Design the elbow half of a door closer's forearm. Distances run from the elbow axis along the forearm; heights are from the outer face on the side away from the main arm.
- At the elbow a plastic bush turns on a steel pin. Its 11.3 mm spigot passes through this part, and two lugs, 12.8 mm wide and 4.5 mm deep, face sideways from height 12 down. The bush must turn with the forearm.
- A 12 mm round threaded socket joins on at 120 mm, with its axis at height 6.
- An M8 rod screws through the socket and may run in to 11 mm from the elbow.
- The forearm pulls with up to 1.3 kN.
- It is seen from below and from the front: white, no sharp end.
- Yearly need: 100,000.

An open channel gives the rod its room and costs one strip of sheet. I blank it from 1.5 mm HC260LA, a cold-rolled steel that yields at 260 MPa or more and still takes this shallow draw, and press it with a closed round end at the elbow. It is 22 mm wide and 12 mm high.

From 101 mm it narrows to 12 mm, the socket's width, so the two ends meet for welding. Inside, 9 mm remains for the 8 mm rod. The walls are trimmed to 10 mm high there.

The floor has an 11.5 mm hole for the spigot. Each wall has a notch, 13 mm wide and 5 mm deep, that takes a lug and makes the bush turn with the forearm. The notch's bottom corners have a radius of only 0.5 mm: at 1 mm they would catch the lug's square ones by 0.03 mm, and by about 0.1 mm under the powder. The section is weakest here, with about 27 mm² left: 1.3 kN makes some 47 MPa on average. But the pull runs at height 6, 3 mm above this section's centroid, and the bending adds about 140 MPa at the notch's floor. The sum, 187 MPa, is more than the 140 MPa at which DC01 may yield, hence the stronger sheet. Bottom edges of 4.5 mm radius help the drawing. It is powder-coated after welding.

CAD program (OpenSCAD, mm):

```openscad
// Sleeve.

$fn = 96;
eps = 0.01;

BUSH_SPIGOT = 11.5;
SLEEVE_W = 22;
SLEEVE_T = 1.5;
SLEEVE_R = 4.5;
TAPER_AT = 101;
SLEEVE_L = 120;
SLEEVE_TRIM = 2;
NOTCH_W = 13;
NOTCH_DEPTH = 5;
NOTCH_R = 0.5;  // the radius clears the lug's square corners
SOCKET_D = 12;
TAPER_R = 12;

// Points of an arc as [centre, radius, direction of the outward normal];
// a negative radius makes a hollow corner.
function arc(centre, r, from, to, steps) =
    [for (i = [0 : steps]) [centre, r, from + (to - from) * i / steps]];

// The channel's outline, drawn on past its narrow end; x runs from the elbow.
function sleeve_plan(inset) =
    let (
        half = SLEEVE_W / 2 - inset,
        end = SOCKET_D / 2 - inset,
        past = SLEEVE_L + 20,
        taper = atan2(half - end, SLEEVE_L - 1.5 - TAPER_AT),
        tangent = TAPER_R * tan(taper / 2),
        side = concat(
            [[[past, end], 0, 90]],
            arc([SLEEVE_L - 1.5 + tangent, end + TAPER_R], -TAPER_R, 90, 90 - taper, 8),
            arc([TAPER_AT - tangent, half - TAPER_R], TAPER_R, 90 - taper, 90, 8)
        )
    )
    concat(
        side,
        arc([0, 0], half, 90, 270, $fn / 2),
        [for (i = [len(side) - 1 : -1 : 0])
            let (p = side[i]) [[p[0][0], -p[0][1]], p[1], -p[2]]]
    );

// The outline moved inwards by d, at height z.
function ring(plan, d, z) =
    [for (p = plan) [
        p[0][0] + (p[1] - d) * cos(p[2]),
        p[0][1] + (p[1] - d) * sin(p[2]),
        z
    ]];

// The outside of the pressed channel, or its inside.
module sleeve_form(inset, top) {
    plan = sleeve_plan(inset);
    r = SLEEVE_R - inset;
    steps = $fn / 4;
    n = len(plan);

    // [inward offset, height] up the rounded bottom edge and the wall
    levels = concat(
        [for (i = [0 : steps])
            let (a = 90 * i / steps) [r * (1 - sin(a)), inset + r * (1 - cos(a))]],
        [[0, top]]
    );
    last = len(levels) - 1;

    polyhedron(
        points = [for (l = levels) each ring(plan, l[0], l[1])],
        faces = concat(
            [[for (i = [0 : n - 1]) i]],
            [[for (i = [n - 1 : -1 : 0]) last * n + i]],
            [for (j = [0 : last - 1], i = [0 : n - 1])
                let (a = j * n + i, b = j * n + (i + 1) % n)
                each [[a, a + n, b + n], [a, b + n, b]]]
        ),
        convexity = 6
    );
}

module beyond() {
    translate([SLEEVE_L, -SLEEVE_W, -2 * SOCKET_D])
        cube([30, 2 * SLEEVE_W, 4 * SOCKET_D]);
}

module trim() {
    rotate([90, 0, 0])
        linear_extrude(2 * SLEEVE_W, center = true)
            polygon([
                [TAPER_AT, SOCKET_D],
                [SLEEVE_L, SOCKET_D - SLEEVE_TRIM],
                [SLEEVE_L + 1, SOCKET_D - SLEEVE_TRIM],
                [SLEEVE_L + 1, SOCKET_D + 1],
                [TAPER_AT, SOCKET_D + 1]
            ]);
}

module notch() {
    translate([0, 0, SOCKET_D])
        rotate([90, 0, 0])
            linear_extrude(2 * SLEEVE_W, center = true)
                offset(r = NOTCH_R)
                    square([NOTCH_W - 2 * NOTCH_R, 2 * NOTCH_DEPTH - 2 * NOTCH_R], center = true);
}

module sleeve() {
    difference() {
        sleeve_form(0, SOCKET_D);
        sleeve_form(SLEEVE_T, SOCKET_D + 1);
        beyond();
        trim();
        notch();
        translate([0, 0, -eps])
            cylinder(d = BUSH_SPIGOT, h = SLEEVE_T + 2 * eps);
    }
}

sleeve();
```
